A feeder of about 3 kg swings shut against an analyser's face, and this part keeps it there. It turns on a 2.5 mm pin on the feeder; that pin's axis is the datum. The user lifts it with a finger from outside. The plate edge that it rests on lies 3.3 mm above the axis, from 6 to 12 mm outward, and runs 24 mm to the left. Four magnets in that edge, 8.7 mm outward, can pull with 6 N together. Inward, the face's 10 mm wide slot reaches 7.6 mm below the axis. Behind it is the strike, from 19 to 21 mm inward, its lower edge 0.5 mm above the axis. A 1.5 mm pin, 4.5 mm inward and 0.5 below, can limit the lift. Shutting must work by pushing alone. The feeder pulls with about 5 N. Flour and wiping; 120 a year.

The magnets replace a spring that flour could clog, but they need a magnetic sheet that doesn't rust. Stainless 430 is both; 304 would hardly be attracted. The part is laser-cut from 1.5 mm sheet with one bend: an upright cheek with the hook, and a flat tab on the plate's edge.

The tooth stands 1.9 mm above the axis and so overlaps the strike by 1.4 mm, with 0.4 mm of play behind it. Lifting the tab by 10° lowers the tooth by about 3.7 mm and frees it.

A 5 N pull at the tooth's top turns the latch with 9.5 N mm; the magnets hold it with 6 × 8.7 = 52. At the tab's outer edge, 13 mm out, a finger needs about 4 N.

The hook's nose slopes down to 2.4 mm below the axis, so it runs under the strike when pushed. With the feeder shut, the hook's underside meets the floor of the face's slot at 10° and ends the lift there; with the feeder open, the stop pin's 2.6 mm hole ends it at about 12°. Both holes are reamed after bending.

The model, in CadQuery:

```python
"""Latch. The pivot is the z axis; the tab lies to +z, the hook points to -x."""

import cadquery as cq

FACE_T = 10
LINER_T = 2
LANE = 13
PLATE_T = 6
PLATE_IN = LINER_T + LANE
PLATE_OUT = PLATE_IN + PLATE_T
HORN_X = 148.5
LATCH_SEAT = 251.5
SHROUD_NOSE = (173, 245.6)
LATCH_T, LATCH_X = 1.5, SHROUD_NOSE[0] - 0.2
LATCH_W = 9
LATCH_Z = 248.2
LATCH_PIN = 2.5
LATCH_DROP = 2.4
LATCH_STOP = (-4.5, -0.1)
HOOK_TOOTH, HOOK_RAMP = 1.9, (7, -2.4)  # the ramp's tip passes under the strike as the feeder swings shut
HOOK_DROP = 4.2
HOOK_PLAY = 0.4
STRIKE_T = 2


def outline(*corners):
    """A sketch through corners (x, y), or (x, y, radius) where they are rounded."""
    points = [cq.Vector(corner[0], corner[1], 0) for corner in corners]
    sketch = cq.Sketch().face(cq.Wire.makePolygon(points, close=True))
    for x, y, radius in [corner for corner in corners if len(corner) == 3]:
        sketch = sketch.vertices(cq.selectors.NearestToPointSelector((x, y, 0))).fillet(radius).reset()
    return sketch


under, length = LATCH_SEAT - LATCH_Z, LATCH_X - HORN_X
top, rear, cheek, nose = under + LATCH_T, LINER_T + 0.5 - LATCH_W, PLATE_IN - 1.5 - LATCH_W, PLATE_OUT + 1 - LATCH_W
strike = -LATCH_W - FACE_T
tooth = strike - STRIKE_T - HOOK_PLAY
relief = 2 * LATCH_T + 1.5

bend = (
    cq.Workplane("YZ", origin=(rear, 0, 0))
    .placeSketch(outline((-LATCH_DROP, 0), (top, 0, 2 * LATCH_T), (top, length), (under, length),
                         (under, LATCH_T, LATCH_T), (-LATCH_DROP, LATCH_T)))
    .extrude(cheek - rear)
)
tab = (
    cq.Workplane("XZ", origin=(0, top, 0))
    .placeSketch(outline((cheek, relief, 0.7), (cheek + LATCH_T, relief, 0.7), (cheek + LATCH_T, 0, 1), (nose, 0, 3),
                         (nose, length, 2), (0, length), (0, 2 * LATCH_T), (cheek, 2 * LATCH_T)))
    .extrude(LATCH_T)
)
hook = (
    cq.Workplane("XY")
    .placeSketch(outline((rear, 1), (strike + 4, 1), (strike + 1, 0.3), (tooth, 0.3), (tooth, HOOK_TOOTH),
                         (tooth - 0.8, HOOK_TOOTH), (tooth - HOOK_RAMP[0], HOOK_RAMP[1]),
                         (tooth - HOOK_RAMP[0], -HOOK_DROP, 1), (strike + 2, -HOOK_DROP),
                         (rear - 1, -LATCH_DROP), (rear, -LATCH_DROP)))
    .extrude(LATCH_T)
)
pins = (
    cq.Workplane("XY")
    .pushPoints([(0, 0), LATCH_STOP])
    .circle((LATCH_PIN + 0.1) / 2)
    .extrude(LATCH_T)
)

result = bend.union(tab).union(hook).cut(pins)
```
